A reel of empty carrier tape, up to 3 kg and with a 13 mm bore, hangs on this overhung spindle under a packing machine's table, held between sliding hubs of 12.8 mm bore and 24 mm length. Measured from the front face of the bearing housing, the widest reel has its middle 112 mm and its front flange 131 mm forward, with a hub still to go on before it; backward, a ball bearing of 10 mm bore fills 0 to 5 mm and one of 8 mm bore 33 to 40 mm. Behind the housing, at 40 mm, a friction brake follows, of a 2 mm felt, a 3 mm steel washer that must turn with the spindle by a flat 3.1 mm from the axis, an 8 mm long spring of 18 N and a 9.2 mm high M8 lock nut, and 100 spindles are made a year.

The arbor is 12.7 mm bright bar, left as drawn: it fits hubs and reels as it is, and only the tail needs turning. It reaches 173.8 mm forward, so with the widest reel the front hub ends at 155 mm and still sits on it fully.

The load is greatest where the arbor steps down to the front bearing: 30 N x 112 mm / (π x 10³ / 32) = 34 N/mm², low for stainless 303, which also needs no coating where hubs slide.

The step from 12.7 to 10 mm rests on the front bearing, and the brake's spring pulls it there. Both seats are 0.004 mm over size, so the inner rings sit tight. Between them the spindle is 9.9 mm, over which the front bearing slides freely to its seat.

The 8 mm tail is 23 mm long for the 22.2 mm brake stack and is threaded M8. A flat 3 mm from the axis turns the washer.

The part in build123d (millimetres):

```python
"""Supply spindle. Its origin is on the axis at the front face of the bearing housing, and z runs backward."""

from typing import NamedTuple
from build123d import *

RIGHT, BACK, UP = Vector(1, 0, 0), Vector(0, 1, 0), Vector(0, 0, 1)


class Room(NamedTuple):
    """A box: from and to along x, y and z."""

    x: tuple
    y: tuple
    z: tuple

    @property
    def corner(self):
        return Vector(self.x[0], self.y[0], self.z[0])

    @property
    def size(self):
        return Vector(self.x[1], self.y[1], self.z[1]) - self.corner

    @property
    def middle(self):
        return self.corner + self.size / 2

    def but(self, **spans):
        return self._replace(**spans)


def span(middle, width):
    return middle - width / 2, middle + width / 2


SHEET = 1.9
BEARINGS = {"624": (4, 6.9, 13, 5), "688": (8, 10.6, 16, 5), "698": (8, 11.5, 19, 6), "608": (8, 12.5, 22, 7), "F6800": (10, 12.9, 19, 5),
            "F6900": (10, 13.8, 22, 6), "one-way": (8, 12.5, 22, 9)}  # bore, inner ring, outside, width
SHAFT_SEAT = 0.004
WIDTH = 850
DEPTH = 500
TABLE_W = 600
TABLE_Z = 800
RECESS_W = 545
RECESS_D = 170
BASE_PAN = Room((0, WIDTH), (0, DEPTH), (83, 115))
TABLE_TOP = Room((0, TABLE_W), (0, DEPTH), (760, TABLE_Z))
WALL_Z = (BASE_PAN.z[1], TABLE_TOP.z[0])
DECK = Room((4, TABLE_W - 4), (4, DEPTH - 4), (TABLE_Z - SHEET - 19.05, TABLE_Z - SHEET))
RECESS_WALL = Room((2 * SHEET, RECESS_W + SHEET), (RECESS_D + SHEET, RECESS_D + 2 * SHEET), (WALL_Z[0], DECK.z[0]))
ARBOR_D = 12.7
SUPPLY_TIP = 0
SUPPLY_HOUSING_Y = (RECESS_WALL.y[1], RECESS_WALL.y[1] + 40)


def outline(plane, points):
    """A sketch through the points; a third number rounds that corner."""
    with BuildSketch(plane) as sketch:
        Polygon(*[point[:2] for point in points], align=None)
        for point in points:
            if len(point) > 2 and point[2]:
                fillet(sketch.vertices().sort_by_distance((*point[:2], 0))[0], point[2])
    return sketch.sketch


def prism(axis, ends, points, mode=Mode.ADD):
    """Extrudes an outline along x, y or z; its points give the two other coordinates."""
    plane, way = {"x": (Plane.YZ.offset(ends[0]), RIGHT), "y": (Plane.XZ.offset(-ends[0]), BACK), "z": (Plane.XY.offset(ends[0]), UP)}[axis]
    add(extrude(outline(plane, points), ends[1] - ends[0], dir=way, mode=Mode.PRIVATE), mode=mode)


def block(room, axis="z", radius=0, mode=Mode.ADD):
    """Fills a room; the edges along the axis get the radius."""
    (u0, u1), (v0, v1) = (ends for name, ends in zip("xyz", room) if name != axis)
    prism(axis, getattr(room, axis), [(u0, v0, radius), (u1, v0, radius), (u1, v1, radius), (u0, v1, radius)], mode)


def pocket(room, axis="z", radius=0):
    block(room, axis, radius, Mode.SUBTRACT)


def revolved(points, mode=Mode.ADD):
    """Revolves an outline of (radius, z) about z."""
    add(revolve(outline(Plane.XZ, points), Axis.Z, mode=Mode.PRIVATE), mode=mode)


def stepped(start, steps, edge=0.5):
    """A turned piece along z from start, by steps of (diameter, z at its end), chamfered at both ends."""
    points, z = [], start
    for d, end in steps:
        points += [(d / 2, z), (d / 2, end)]
        z = end
    first, last = points[0][0], points[-1][0]
    revolved([(0, start), (first - edge, start), (first, start + edge), *points[1:-1], (last, z - edge), (last - edge, z), (0, z)])


def brake_end(start, end):
    """The flat on a spindle's tail that turns the drive washers."""
    pocket(Room((3, 5), span(0, 8), (start, end)))


length = SUPPLY_HOUSING_Y[1] - SUPPLY_HOUSING_Y[0]
with BuildPart() as spindle:
    stepped(SUPPLY_TIP - SUPPLY_HOUSING_Y[0],
            [(ARBOR_D, 0), (10 + SHAFT_SEAT, BEARINGS["F6800"][3]), (9.9, length - BEARINGS["608"][3]), (8 + SHAFT_SEAT, length), (8, length + 23)], 1)
    brake_end(length + 1, length + 23)

result = spindle.part
```
